- Carries a washable cloth cap under a driven wheel and presses it on the glass; users pull it off by hand.
- Datum: wheel axis; z from the glass, mm.
- Wheel: rim of radius 49.0 at z = 10.8 and 48.9 at z = 5.4; flange above it, z 10.8 to 12.6, out to radius 52, with six notches 10.4 wide cut back to radius 49.
- Cloth: 4 thick, drawn over the outer edge and gathered on top by an elastic hem. Over the cloth the pad may be 147 across, since its neighbour turns 148 away.
- The robot's body begins at z = 15.
- Vacuum of 2.8 kPa under the pad, which must not leak past the wheel; torque 2.0 N m both ways.
- Damp, dusty, often washed. 120,000 a year.

Suction acts on the circle that the ring seals, so I make the ring as wide as the cloth allows: radius 69.8, which presses 0.3 mm into the pile. A foot 2.8 wide at the edge reaches down to z = 4 and pushes the cloth on the glass. Behind it a 1.8 mm plate with 24 radial ribs carries the load inward. The outer edges are rounded where the cloth bends over them.

ABS suits the wet use and, with small barbs, the snap latches. Six of these, 1.0 thick and 9.9 wide, stand in the flange's notches and also carry the torque. Each starts deep in a well, at z = 5.9, to gain length: bending 0.35 over 7.0 mm strains it by 1.5 x 1.0 x 0.35 / 7.0² = 1.1%. The ring is often pulled off, and ABS bears about 1.8% once, but only some 1.1% again and again; barbs of 0.55 would strain it by 1.6%. With 0.35 the six still hold about 40 N, friction left out. Their barbs slope both ways, at 40° on the holding side, so a firm pull frees the ring.

A collar stops under the flange at z = 10.8. A small bead in the bore grips the wheel's rim by 0.04 and closes the air gap.

The part in build123d (millimetres):

```python
"""Pad ring."""

import functools
import math
from build123d import *

DRAFT = 1.0
RIB_DRAFT = 0.6
RIB = 1.2
PAD_R, PAD_T = 73.5, 4
RING_R, RING_BORE_R = PAD_R - PAD_T + 0.3, 49.1  # the ring presses a little into the cloth's pile
RING_PLATE_Z, RING_TOP_Z = 6.6, 8.4
RING_RIBS, LATCHES = 24, 6
LATCH_W, LATCH_T, LATCH_BARB, LATCH_RAMP, LATCH_ROOT_Z = 10, 1.0, 0.35, 40, 5.9  # a larger barb would overstrain latches that are often bent
LATCH_TIP_Z, BEAD_Z, BEAD_GRIP = 14.4, 5.4, 0.04
WHEEL_RIM_R = 49
WHEEL_WEB_Z, WHEEL_TOP_Z = 10.8, 12.6
WHEEL_RIB_Z = 4.8


def lean(high, angle=DRAFT):
    return abs(high) * math.tan(math.radians(angle))


def spun(*profile):
    """A profile of (radius, z) corners revolved about z; a third number rounds that corner."""
    with BuildPart() as solid:
        with BuildSketch(Plane.XZ) as section:
            Polygon(*[p[:2] for p in profile], align=None)
            for r, z, radius in (p for p in profile if len(p) == 3):
                fillet(section.vertices().sort_by_distance((r, z, 0))[0], radius)
        revolve(axis=Axis.Z)
    return solid.part


def block(wide, long, root, tip, draft=RIB_DRAFT, corner=0):
    """A drafted block, wide x long at its tip."""
    with BuildPart() as solid:
        for z, more in ((root, lean(tip - root, draft)), (tip, 0)):
            with BuildSketch(Plane.XY.offset(z)):
                if corner:
                    RectangleRounded(wide + 2 * more, long + 2 * more, corner + more)
                else:
                    Rectangle(wide + 2 * more, long + 2 * more)
        loft(ruled=True)
    return solid.part


def rib(a, b, root, tip, thick=RIB):
    """A drafted rib from a to b."""
    turn = math.degrees(math.atan2(b[1] - a[1], b[0] - a[0]))
    return Location(((a[0] + b[0]) / 2, (a[1] + b[1]) / 2, 0), (0, 0, turn)) * block(math.dist(a, b), thick, root, tip)


def rim_r(z):
    return WHEEL_RIM_R - lean(WHEEL_WEB_Z - z)


def ring_bore():
    """The ring's bore, which ends in the ramp with which each latch bears on the wheel's edge."""
    ramp = [(r, WHEEL_TOP_Z + (WHEEL_RIM_R - r) * math.tan(math.radians(LATCH_RAMP))) for r in (RING_BORE_R, WHEEL_RIM_R - 1)]
    return spun((0, 0), (RING_BORE_R + lean(WHEEL_TOP_Z), 0), *ramp, (0, ramp[1][1]))


def latch_wells():
    """The room round each latch, down to its root."""
    return [place * block(2 * LATCH_T + 2.6, LATCH_W + 2.6, WHEEL_TOP_Z, LATCH_ROOT_Z) for place in PolarLocations(RING_BORE_R, LATCHES)]


@functools.cache
def make_pad_ring():
    collar_r, barb_r, barb_z = RING_BORE_R + 1.9, WHEEL_RIM_R - LATCH_BARB, WHEEL_TOP_Z + lean(LATCH_BARB, LATCH_RAMP)
    bead_r = rim_r(BEAD_Z) - BEAD_GRIP
    with BuildPart() as ring:
        add(spun((RING_BORE_R - 1, WHEEL_RIB_Z), (collar_r - 0.1, WHEEL_RIB_Z), (collar_r, RING_PLATE_Z), (RING_R - 2.9, RING_PLATE_Z), (RING_R - 2.8, PAD_T), (RING_R, PAD_T, 2),
                 (RING_R, RING_TOP_Z, 1.5), (collar_r, RING_TOP_Z), (collar_r - 0.1, WHEEL_WEB_Z), (RING_BORE_R - 1, WHEEL_WEB_Z)))
        with PolarLocations(0, RING_RIBS, 180 / RING_RIBS):
            add(rib((collar_r - 1, 0), (RING_R - 2, 0), RING_PLATE_Z + 0.5, PAD_T))
        with PolarLocations(collar_r, LATCHES):  # floors of the latches' wells
            add(block(3.2, LATCH_W + 5.6, RING_PLATE_Z + 0.5, WHEEL_RIB_Z))
        add(latch_wells(), mode=Mode.SUBTRACT)
        with BuildPart():  # latches, sloped both ways, so that the ring is pulled off by hand for washing
            add(spun((barb_r, LATCH_ROOT_Z), (RING_BORE_R + LATCH_T + 0.15, LATCH_ROOT_Z), (RING_BORE_R + LATCH_T, LATCH_TIP_Z), (RING_BORE_R + 0.2, LATCH_TIP_Z), (barb_r, barb_z + 0.2)))
            with BuildPart(mode=Mode.INTERSECT):
                with PolarLocations(RING_BORE_R, LATCHES):
                    add(block(8, LATCH_W - 0.1, LATCH_ROOT_Z, LATCH_TIP_Z))
        add(ring_bore(), mode=Mode.SUBTRACT)
        add(spun((RING_BORE_R + 0.3, BEAD_Z - 0.45), (RING_BORE_R + 0.3, BEAD_Z + 0.45), (bead_r, BEAD_Z + 0.1), (bead_r, BEAD_Z - 0.1)))  # this bead seals on the wheel's rim
    return ring.part


result = make_pad_ring()
```
